Two folding propeller blades turn on pins 12 mm apart, and this part holds the pins' upper ends and keeps the blades down. Measured from its seat, a 4.4 mm post midway between the pins, the blade roots are 6.4 mm across and end 0.1 mm below. Each pin has a 1.6 mm shoulder and a 2.4 mm head, 0.5 mm high. The post takes a 1.4 mm screw with a 2.7 mm head. The hub spins at up to 10,500 rpm, where each blade pulls its pin outward with 27 N, shared about equally with the plate below the blades. Blades fold back by 98° and forward by 118°, and mustn't snag on the way. Outdoor use in dry weather; 240,000 a year.

Half of each blade's pull, 13.5 N, ends up in a hole of this small bar, so the thickness under the pin heads matters most. At 1.4 mm overall, a 0.5 mm counterbore sinks the head flush and leaves 0.9 mm: 13.5 / (1.6 × 0.9) = 9.4 MPa. PA6-GF30 carries that, and injection moulding suits the number.

The outline is a bar with round ends, 18.6 × 6.6 mm. It just covers the 6.4 mm roots, so they can't tip upward, yet adds little beyond them for the folding blades to meet. The middle is as wide as the ends, because the screw's 3.5 mm counterbore takes material there. That counterbore is 0.7 mm deep and leaves 0.7 mm under the screw head.

The upper edge is rounded by 0.4 mm for the air and for fingers. Both faces are otherwise flat, so a plain two-part mould makes it.

The model, in FreeCAD:

```python
"""Hub cap."""

import math

import FreeCAD as App
import Part
from FreeCAD import Vector

SMALL_CLEAR = 1.6
SMALL_WELL = 3.1
BLADE_PIVOT = 6
HUB_CAP_T = 1.4
HUB_WIDTH = 6.6
HUB_SCREW_SINK = 0.7
RIVET_D = 1.6
RIVET_HEAD = (2.4, 0.5)

# Three round lobes joined by a straight web, with the inner corners rounded
lobe_r = HUB_WIDTH / 2
web_y = (HUB_WIDTH - 0.9) / 2
corner_r = 3

# Centre of a corner's arc, from the centre of its lobe
corner_y = web_y + corner_r
corner_x = math.sqrt((lobe_r + corner_r) ** 2 - corner_y ** 2)

# Where that arc meets the lobe, and its middle
touch_x = corner_x * lobe_r / (lobe_r + corner_r)
touch_y = corner_y * lobe_r / (lobe_r + corner_r)
half_angle = math.atan2(corner_x, corner_y) / 2
mid_x = corner_x - corner_r * math.sin(half_angle)
mid_y = corner_y - corner_r * math.cos(half_angle)


def arc(a, b, c):
    return Part.Arc(a, b, c).toShape()


def middle_lobe(sy):
    return arc(Vector(-touch_x, sy * touch_y, 0),
               Vector(0, sy * lobe_r, 0),
               Vector(touch_x, sy * touch_y, 0))


def end_lobe(sx):
    return arc(Vector(sx * (BLADE_PIVOT - touch_x), -touch_y, 0),
               Vector(sx * (BLADE_PIVOT + lobe_r), 0, 0),
               Vector(sx * (BLADE_PIVOT - touch_x), touch_y, 0))


def web(sx, sy):
    """Corner, straight and corner, from the middle lobe out to an end lobe."""
    inner = Vector(sx * corner_x, sy * web_y, 0)
    outer = Vector(sx * (BLADE_PIVOT - corner_x), sy * web_y, 0)
    return [
        arc(Vector(sx * touch_x, sy * touch_y, 0),
            Vector(sx * mid_x, sy * mid_y, 0),
            inner),
        Part.LineSegment(inner, outer).toShape(),
        arc(outer,
            Vector(sx * (BLADE_PIVOT - mid_x), sy * mid_y, 0),
            Vector(sx * (BLADE_PIVOT - touch_x), sy * touch_y, 0)),
    ]


def counterbore(x, radius, bore_radius, bore_depth):
    hole = Part.makeCylinder(radius, HUB_CAP_T + 2, Vector(x, 0, -1))
    bore = Part.makeCylinder(bore_radius, bore_depth + 1, Vector(x, 0, HUB_CAP_T - bore_depth))
    return hole.fuse(bore)


# Counterclockwise from the lower side of the middle lobe
edges = [middle_lobe(-1)]
edges += web(1, -1)
edges.append(end_lobe(1))
edges += reversed(web(1, 1))
edges.append(middle_lobe(1))
edges += web(-1, 1)
edges.append(end_lobe(-1))
edges += reversed(web(-1, -1))

cap = Part.Face(Part.Wire(edges)).extrude(Vector(0, 0, HUB_CAP_T))

top_edges = [e for e in cap.Edges if e.CenterOfMass.z > HUB_CAP_T - 0.01]
cap = cap.makeFillet(0.4, top_edges)

cap = cap.cut(counterbore(0, SMALL_CLEAR / 2, SMALL_WELL / 2 + 0.2, HUB_SCREW_SINK))
for x in (-BLADE_PIVOT, BLADE_PIVOT):
    cap = cap.cut(counterbore(x, (RIVET_D + 0.1) / 2, RIVET_HEAD[0] / 2 + 0.08, RIVET_HEAD[1]))

result = cap
Part.show(result)
```
